In a fly reel's brake, this piece turns the rotation of an adjusting screw into a push on a spring. The screw's centre line is the datum; distances along it count from the reel's axis.

The screw has an M3 × 0.5 left-hand thread and stays in place. A shoulder on it at 33 mm and a fixed guide at 22.7 mm limit the follower, which needs 2.5 mm of travel between them. The frame's flat back plate lies 2.1 mm above the screw, and the spool turns 3.1 mm below it. The spring's leg is a strip on edge, from 1.05 mm below the screw to 1.95 mm above. It lies square to the screw and ends 7 mm to one side of it. With the follower at its outer stop, the leg's outer face is at 31.6 mm.

The spring pushes outward with up to 12 N. The follower may not turn with the screw. Conditions are wet, and 1,200 a year are needed.

Something has to stop the nut from turning, and the back plate is already there. So I give the nut two arms, each reaching 11 mm from the screw, with their flat tops 0.15 mm from the plate. They let it tilt less than 1°. One arm also laps the spring's leg by 4 mm and bears on it.

The body is 5 mm wide and 7.8 mm long. Between the stops at 33 and 22.7 mm that leaves exactly 2.5 mm of travel. The arms are 1.4 mm thick; 12 N at an arm's end bends its root with 12 × 8.5 = 102 N·mm, about 80 MPa. The underside slopes up towards the ends, away from the spool, and leaves the arms 3 mm high there, as high as the spring.

Free-cutting brass C360 runs well on the screw and does not rust. The piece is a plain block to hold in a vise: milled, drilled and tapped left-hand.

The part in CadQuery (millimetres):

```python
"""Follower. A nut along x with its outer face on x = 0. Its arms keep it from turning, and one bears on the check spring."""

import cadquery as cq

SPRING_W = 3
GUIDE_AT = 20.2
SCREW_D, SCREW_PITCH, TURNS = 3, 0.5, 5  # left-hand, so that turning clockwise hardens the check
GUIDE_W = 5
FOLLOWER_AT = 33
FOLLOWER_W = 5
FOLLOWER_H = 3.9
ARM_L = 11
ARM_T = 1.4
ARM_FILLET = 0.5
TRAVEL = TURNS * SCREW_PITCH
FOLLOWER_L = FOLLOWER_AT - TRAVEL - GUIDE_AT - GUIDE_W / 2


def follower_outline():
    """Seen along the screw: flat toward the plate, and drawn back from the spool."""
    half = [(FOLLOWER_W / 2, -FOLLOWER_H / 2), (ARM_L, FOLLOWER_H / 2 - SPRING_W), (ARM_L, FOLLOWER_H / 2)]
    return cq.Workplane("YZ").polyline(half + [(-y, z) for y, z in reversed(half)]).close()


beside_nut = (
    cq.Workplane("XY", origin=(-ARM_T - FOLLOWER_L / 2, 0, 0))
    .rarray(1, FOLLOWER_W + ARM_L, 1, 2)
    .rect(FOLLOWER_L, ARM_L)
    .extrude(FOLLOWER_H, both=True)
    .edges("|Z")
    .fillet(ARM_FILLET)
)

result = (
    follower_outline()
    .extrude(-FOLLOWER_L)
    .cut(beside_nut)
    .faces(">X")
    .workplane(origin=(0, 0, 0))
    .hole(SCREW_D)
)
```
